This is the foot of a cat toy's wand: an owner pushes it into the toy and pulls it out again by hand, it must hold against a 15 N tug, and it should not spin. Measured from the socket's mouth, the bore narrows from 4.2 to 4.0 mm over 8.8 mm and then opens into the hollow body; its top 0.5 mm is flared, to 4.8 mm at the mouth. The nylon wand is 1.8 mm thick; its root reaches from 2 mm above the mouth to 8 mm below and has an anchor bead, 2.5 mm across, between 1 and 3 mm below, while the foot may not stand more than 3.5 mm above the mouth, where the wheels' outline passes. Yearly need is 60,000, for indoor use with many changes.

It has to be squeezed through a bore and spring back each time, so it is a TPE of about Shore 80 A, injection moulded straight over the wand's root. The root's bead locks the two together lengthwise. Being round, it does nothing against turning, so the TPE must be a grade made to bond to nylon, which a common one does not.

- **Snap:** a 4.6 mm bead passes the 4.0 mm end of the bore, 0.3 mm squeezed on each side, and opens out behind it. I expect 20 to 30 N to pull it, to be tested against the 15 N tug and an owner's fingers.
- **Against turning:** a band 0.8 mm long under the collar is 4.4 mm across in the 4.2 mm bore. Its top 0.3 mm stands free in the flare, so only 0.5 mm of it grips; its hold against turning is to be tested too. It is short, so it adds little to the push.
- **Shank:** 4 mm, which leaves 1.1 mm of TPE round the wand.
- **Collar:** 5.4 mm across, stops the plug at the right depth. It is only 2 mm high, narrows to 3.4 mm at the top, and stays inside the wheels' outline.
- **Tip:** tapered to 3 mm to find the hole.

CAD program (build123d, mm):

```python
"""Wand plug. Its origin is the top of its collar, 2 mm above the socket's mouth, with Z up along the wand; a band under its collar grips against turning, and its bead clicks out under the socket."""

from functools import cache
from build123d import *

GRIP = 0.2  # by this a soft piece is squeezed
WALL = 1.6
LIP_GAP = 0.1
CAP_H = 5.8
SOCKET_BORE = 4
SOCKET_MOUTH = 4.2
LUG_T = 1.3
SOCKET_LOW = -WALL - LIP_GAP - LUG_T
PLUG_COLLAR_D, PLUG_NOSE_D = 5.4, 3.4
PLUG_COLLAR_H = 2  # its nose stays inside the tyres' circle
PLUG_BEAD, PLUG_BAND, PLUG_TIP, WAND_ROOT = 0.3, 0.8, 2.2, 10
WAND_D = 1.8


def turned(points):
    """A solid about Z from its outline of (radius, height)."""
    with BuildPart() as part:
        with BuildSketch(Plane.XZ):
            with BuildLine():
                Polyline(*points, close=True)
            make_face()
        revolve(axis=Axis.Z)
    return part.part


@cache
def wand_root():
    """The end that the plug is moulded over, with a bead to anchor it"""
    r = WAND_D / 2
    return turned([(0, 0), (r, 0), (r, -3), (r + 0.35, -3.5), (r + 0.35, -4.5), (r, -5), (r, -WAND_ROOT), (0, -WAND_ROOT)])


r, band, shoulder = SOCKET_BORE / 2, (SOCKET_MOUTH + GRIP) / 2, -PLUG_COLLAR_H
catch = shoulder - CAP_H + SOCKET_LOW
with BuildPart() as plug:
    add(turned([(0, 0), (PLUG_NOSE_D / 2, 0), (PLUG_COLLAR_D / 2, shoulder + 1), (PLUG_COLLAR_D / 2, shoulder), (band, shoulder), (band, shoulder - PLUG_BAND),
                (r, shoulder - PLUG_BAND - 1), (r, catch), (r + PLUG_BEAD, catch - PLUG_BEAD), (r - 0.5, catch - PLUG_TIP), (0, catch - PLUG_TIP)]))
    add(wand_root(), mode=Mode.SUBTRACT)

result = plug.part
```
